Please draw a small ledge for the pallet conveyor. Just past the end of the walking deck, a broken bottom board can hang from a pallet and drop between the chain strands. The ledge catches its end and carries it on at deck level.

Take the chain top as zero height. The deck's surface is at −16 mm. The ledge mounts on the inner side of an outer beam, a flat vertical face that runs from −36 mm down to −125 mm. The free gap to the next beam is 420 mm. Pallets pass at zero, so stay at least 10 mm below them. Count on 300 N from a board, at the ledge's free edge. There is one ledge on each of the two outer beams: 80 a year. The hall is damp.

A single fold gives both the mounting face and the ledge. I cut it from 3 mm S235, bend it once and zinc-plate it. The ledge's top is at −16 mm, level with the deck, and it reaches 75 mm from the beam over a length of 170 mm.

With 300 N at the free edge, the bend sees about 300 × 72 = 21.6 N m. The section's modulus is 170 × 3² / 6 = 255 mm³, so the stress is 85 N/mm².

The upright leg is 48 mm high, with two 6.6 mm holes 100 mm apart for M6 screws. They sit 14 mm above its lower edge, about which the ledge tries to tip. That puts some 800 N on each screw, which a blind rivet nut in the beam can hold. The piece is symmetrical, so the same one serves both beams.

The part in build123d (millimetres):

```python
"""Pallet flap. The beam's face is y = 0; z is measured from the floor, so the brief's zero, the chain top, is z = 320."""

from functools import cache
from build123d import *

Z = Vector(0, 0, 1)
SIDES = (-1, 1)


def about(size, middle=0):
    return middle - size / 2, middle + size / 2


def pair(u, v, du, dv=0):
    """Two places about (u, v), du and dv apart."""
    return [(u + s * du / 2, v + s * dv / 2) for s in SIDES]


CLEAR = {3: 3.4, 4: 4.5, 5: 5.5, 6: 6.6, 8: 9, 10: 11, 12: 13.5}  # clearance holes, ISO 273
BEND = 1.5  # inside radius of every fold, in thicknesses
RAIL_HOLE_Z = 270
PLANES = {"X": (Plane.YZ, 1), "Y": (Plane.XZ, -1), "Z": (Plane.XY, 1)}  # sketches lie in (y, z), (x, z) and (x, y)
CUT = Mode.SUBTRACT


def prism(sketch, axis, start, end, mode=Mode.ADD):
    """Extrudes a sketch along an axis."""
    plane, sign = PLANES[axis]
    extrude(plane.offset(sign * min(start, end)) * sketch, amount=abs(end - start), dir=plane.z_dir * sign, mode=mode)


def spot(axis, place, along):
    u, v = place
    return {"X": (along, u, v), "Y": (u, along, v), "Z": (u, v, along)}[axis]


def boss(axis, places, d, start, end, mode=Mode.ADD):
    with Locations(*[spot(axis, place, (start + end) / 2) for place in places]):
        Cylinder(d / 2, abs(end - start), rotation={"X": (0, 90, 0), "Y": (90, 0, 0), "Z": (0, 0, 0)}[axis], mode=mode)


def holes(axis, places, d, start, end):
    boss(axis, places, d, start, end, CUT)


def outline(*corners):
    """A polygon; a third number rounds that corner."""
    with BuildSketch(mode=Mode.PRIVATE) as sketch:
        Polygon(*[corner[:2] for corner in corners], align=None)
        for radius in sorted({corner[2] for corner in corners if len(corner) > 2}):
            fillet([sketch.vertices().sort_by_distance((*corner[:2], 0))[0] for corner in corners if corner[2:] == (radius,)], radius)
    return sketch.sketch


def folded(t, *path):
    """The section of a folded sheet, t thick on the right of the path."""
    points = [Vector(*p) for p in path]
    rights = [(b - a).normalized().cross(Z) for a, b in zip(points, points[1:])]
    near, far = [path[0]], [tuple(points[0] + rights[0] * t)[:2]]
    for p, before, after in zip(points[1:], rights, rights[1:]):
        outer = before.cross(after).Z < 0
        q = p + (before + after) * (t / (1 + before.dot(after)))
        near.append((p.X, p.Y, (BEND + outer) * t))
        far.append((q.X, q.Y, (BEND + (not outer)) * t))
    return outline(*near, path[-1], tuple(points[-1] + rights[-1] * t)[:2], *far[::-1])


@cache
def make_pallet_flap():
    with BuildPart() as part:
        prism(folded(3, (0, 256), (0, 304), (75, 304)), "X", *about(170))
        holes("Y", pair(0, RAIL_HOLE_Z, 100), CLEAR[6], 0, 3)
    return part.part


result = make_pallet_flap()
```
